- Threaded seat in the frame of a 2,000 kg cabinet. Eight take levelling feet below; eight take lifting eye bolts above.
- Below: M20 foot screw with a lock nut 30 across flats. The screw must be free to pass right through into the rail. Rail 60 wide, wall 4.
- Above: M20 eye bolt to DIN 580 with a 30 mm shank. Rail 60 x 60, wall 3.
- A 2 mm roof sheet lies on the upper rail, with a 40 mm hole centred on the thread. The eye bolt's collar must not press on the sheet.
- Load: count on four of eight sharing the whole mass, 4.9 kN each. It pushes into the lower rail and pulls out of the upper one.
- The frame is welded and then powder-coated.
- 480 a year.

One shape can serve both ends of the frame, so I design for the harder case, the upward pull.

A 3 mm wall holds barely one M20 thread, so the thread needs its own body. It is 30 mm long and runs right through: the eye bolt's whole shank engages, and a foot screw can pass into the rail. The 30 mm body leaves 5 mm around the thread.

A flange 38 mm across and 4 mm thick lies on the outside of the rail. Under a foot it carries the load straight into the wall. When lifting, its weld carries it. Round a plain flange the roof hole leaves room for only 1 mm of seam, a throat of 0.7 mm: over 119 mm it sees 4,900 / 83 = 59 MPa. The stress is low, but so small a seam can't be laid dependably on a 3 mm wall, and a thicker one would lift the roof sheet. The flange's edge that faces the rail therefore has a bevel of 3 mm at 45 degrees, which is filled with weld and dressed flush. That gives a throat of 3 mm over a mean 110 mm, 4,900 / 330 = 15 MPa, and the seam stays within the 38 mm. The flange fits the 40 mm roof hole and stands 2 mm above the sheet, so the collar seats on steel.

I turn it from S235 bar, because it must weld well, and tap and part it off in the same set-up.

The model, in CadQuery:

```python
"""Foot bush."""

import cadquery as cq

FOOT_M = 20
BUSH_D, BUSH_L, BUSH_FLANGE_D, BUSH_FLANGE_T = 30, 26, 38, 4
BUSH_BEVEL = 3  # filled with weld and dressed flush

body = cq.Workplane("XY").circle(BUSH_D / 2).circle(FOOT_M / 2).extrude(-BUSH_L)
flange = (
    cq.Workplane("XY")
    .circle(BUSH_FLANGE_D / 2)
    .circle(FOOT_M / 2)
    .extrude(BUSH_FLANGE_T)
    .faces("<Z")
    .edges(cq.selectors.RadiusNthSelector(-1))  # the outer edge, on the rail
    .chamfer(BUSH_BEVEL)
)

result = body.union(flange)
```
